When a loaded 23 t vehicle breaks down, a tractor pulls it straight out by this part, through an opening in the end panel.

All distances are from the shackle pin's centre:
- Pull: up to 25 kN, forward.
- Shackle: 4.75 t bow type, pin 22 mm, jaw 32 mm wide.
- Deck's underside: 150 mm above.
- Cross member: its upright face is 135 mm behind. Its bottom plate lies 38 mm below and reaches 8 mm forward of that face. Fillet welds run along the face's upper and lower edges.
- End panel: inner face 47 mm in front.
- The part stays on the vehicle for life, and 80 are needed a year.

Deck and cross member meet at a right angle behind the eye, so the lug is a gusset that is welded to both. The pull then goes into two long seams.

The plate is S355, 20 mm thick, which leaves 6 mm on each side in the shackle's jaw. The eye is 26 mm for the 22 mm pin and sits in a nose of 35 mm radius, 12 mm short of the end panel. At least 22 mm of steel remains round the hole: 25 kN/(2 × 22 × 20 mm²) = 28 N/mm². The pin presses with 25 kN/(22 × 20 mm²) = 57 N/mm².

Both rear corners are cut off by 14 mm, to clear the cross member's own welds. The laser cuts everything, eye included.

The model, in CadQuery:

```python
"""Tow lug. About its eye; it is welded to the deck and to an outer cross member."""

import math
import cadquery as cq

HEIGHT = 600
COVER_Z = 430
DECK_T = 20
DECK_Z = HEIGHT - DECK_T
BEAM_Y = 285
CROSS_W = 80
TOW_EYE = (1100, COVER_Z)
TOW_D = 26
TOW_R = 35
TOW_T = 20
MODULE_X = 600


def polar(r, angle):
    return r * math.cos(math.radians(angle)), r * math.sin(math.radians(angle))


root, top = MODULE_X + BEAM_Y + CROSS_W - TOW_EYE[0], DECK_Z - TOW_EYE[1]
touch = 90 - math.degrees(math.acos(TOW_R / top))  # where the sloping edge meets the round

result = (
    cq.Workplane("XY")
    .moveTo(root, -TOW_R)
    .lineTo(0, -TOW_R)
    .threePointArc(polar(TOW_R, (touch - 90) / 2), polar(TOW_R, touch))
    .lineTo(0, top)
    .lineTo(root, top)
    .close()
    .moveTo(0, 0)
    .circle(TOW_D / 2)
    .extrude(TOW_T)
    .edges("|Z and <X")
    .chamfer(14)  # clears the web's fillet welds
)
```
